An arm's inner tube slides inside its outer one. This lug stands on the inner tube's back, takes both pulling lines, and pushes a folded ramp open. Make one.

Distances out are from the tubes' common axis; heights are along the arm from the shoulder shaft, with the arm fully in. All in mm.
- Inner tube: 18 square 6061. The lug passes through an 8 wide slot in the outer tube, whose rounded lower end stops it with its foot at -72.
- Outward line: 18 out, at -40. Homeward line: 40 out, at -38. Both are 1.5 thick and run along the arm; the outward one comes off a pulley at the arm's mouth, 14 out. The homeward one ends in a spring, 11.5 across, whose eye hooks into the lug.
- Home switch: pressed from above at 86 out, at -15. It stands on a 4 thick pad, and its leaf, 4 wide, is centred 3.5 to one side of the tubes' axis.
- Ramp: its edge lies 80 out. Hook at least 15 past it, with a face square to the arm.

The push starts at 265 N and can reach 640 if the winch stalls.

The lines and the ramp act in nearly one plane, so the lug is a single 4 mm 6061 plate, laser-cut and welded to the inner tube over 54 mm. In the 8 mm slot it has 2 mm of room on each side.

The finger reaches 100 mm out, 20 mm past the ramp's edge. Its upper face is square to the arm, so the push runs along the arm and the ramp isn't wedged sideways. Its lower edge lies at -15, the home switch's height. With the switch on a 4 mm pad, it would cover only 0.5 mm of the switch's leaf: the lug ends 2 mm to the side, and the leaf starts at 1.5 mm. A third of a degree of twist in the inner tube would be enough to miss it. The pad's designer is therefore asked to make it 8 mm thick. The leaf then reaches from 1.5 mm on that side to 2.5 mm on the other, so 1.5 + 2 = 3.5 mm of it lies under the finger, and a miss takes 2.3 degrees of twist. The lug needs no change for this.

The two 4 mm line holes sit at the given points, which keeps both lines nearly parallel to the arm, so their lengths hardly change and neither goes slack.

The most stressed section is the 26 mm neck, 33 mm out. With 640 N at the finger's tip it carries 640 x 0.067 = 43 N·m, about 95 MPa. The weld section sees about 30 MPa, which suits the softened metal there. The neck is only 24 mm from the weld, so it may be softened too, to a yield of about 110 MPa: it holds in a stall, but with little to spare.

The part in CadQuery (millimetres):

```python
"""Shove lug."""

import cadquery as cq

MEDIUM = 4
SLIDER = 18
LUG_S = (-72, -18)
FINGER_V, FINGER_S = 100, (-15, 5)  # the lug's finger
DRUM = (55, -100)
DRUM_D = 28
LINE = 1.5
DRUM_R = (DRUM_D + LINE) / 2
LUG_HOLES = [(DRUM[0] - DRUM_R, -38), (18, -40)]  # both lines run parallel to the arm, so that neither goes slack


def plate(outline, thickness, holes, hole_d, corner):
    """Flat piece on z = 0. outline: corners, each with its own radius if it has a third number. holes: (x, y), all of diameter hole_d."""
    piece = (
        cq.Workplane("XY")
        .polyline([c[:2] for c in outline])
        .close()
        .pushPoints(holes)
        .circle(hole_d / 2)
        .extrude(thickness)
    )
    for c in outline:
        radius = c[2] if len(c) > 2 else corner
        if radius > 0:
            edge = cq.selectors.NearestToPointSelector((c[0], c[1], thickness / 2))
            piece = piece.edges("|Z").edges(edge).fillet(radius)
    return piece


def make_shove_lug():
    """x runs out from the tubes' axis, y up the arm. Both lines pull on it. Its finger's face is square to the arm and reaches 20 past the ramp's edge, so that it pushes along the arm."""
    root, ear = SLIDER / 2, LUG_HOLES[0][1] - 6
    finger = [(66, FINGER_S[0]), (FINGER_V, FINGER_S[0]), (FINGER_V, FINGER_S[1]), (33, FINGER_S[1])]
    outline = [(root, LUG_S[0], 0), (27, LUG_S[0]), (31, ear, 2), (49, ear), *finger, (33, LUG_S[1], 2), (root, LUG_S[1], 0)]
    return plate(outline, MEDIUM, LUG_HOLES, 4, corner=3)


result = make_shove_lug()
```
